The upright end edges of a table's side panel show raw board layers, 15 mm wide and 549 mm high, and this strip covers one of them. A second strip lies across its top end, flush with its outer surface, and the panel's finished length allows 1 mm here. Hands, clothes and vacuum cleaners brush along it in a dry living room, so it must not splinter or feel sharp. It has to take the same tinted lacquer as the ash-veneered panel. Each table uses two, which makes 4,000 a year.

To match the veneer under one lacquer, the strip is ash too. It is 1 mm thick, the full allowance, which leaves enough wood to break its corners.

Trimmed, it measures 15 x 549 x 1 mm, flush with both faces of the panel. The two long outer edges have a 0.5 mm chamfer, so a hand meets no sharp corner and half the thickness remains at the glue line. The ends stay square, because the top strip closes against one of them.

It comes from a wider roll, is glued on oversize with hot-melt and is trimmed on the panel. That way the panel's own faces set the width, and the strip never has to be lined up exactly. Lacquer goes over both together.

CAD program (OpenSCAD, mm):

```openscad
// Outer band.

$fn = 96;

HEIGHT = 550;
BOARD = 15;
// as trimmed flush with the panel
BAND_T = 1;
BAND_EASE = 0.5;
OUTER_SIDE_H = HEIGHT - BAND_T;
length = OUTER_SIDE_H;

module outer_band() {
    // section across the band, its two upper edges eased
    rotate([90, 0, 0])
        linear_extrude(height = length, center = true)
            polygon([
                [-BOARD / 2, 0],
                [BOARD / 2, 0],
                [BOARD / 2, BAND_T - BAND_EASE],
                [BOARD / 2 - BAND_EASE, BAND_T],
                [-BOARD / 2 + BAND_EASE, BAND_T],
                [-BOARD / 2, BAND_T - BAND_EASE]
            ]);
}

outer_band();
```
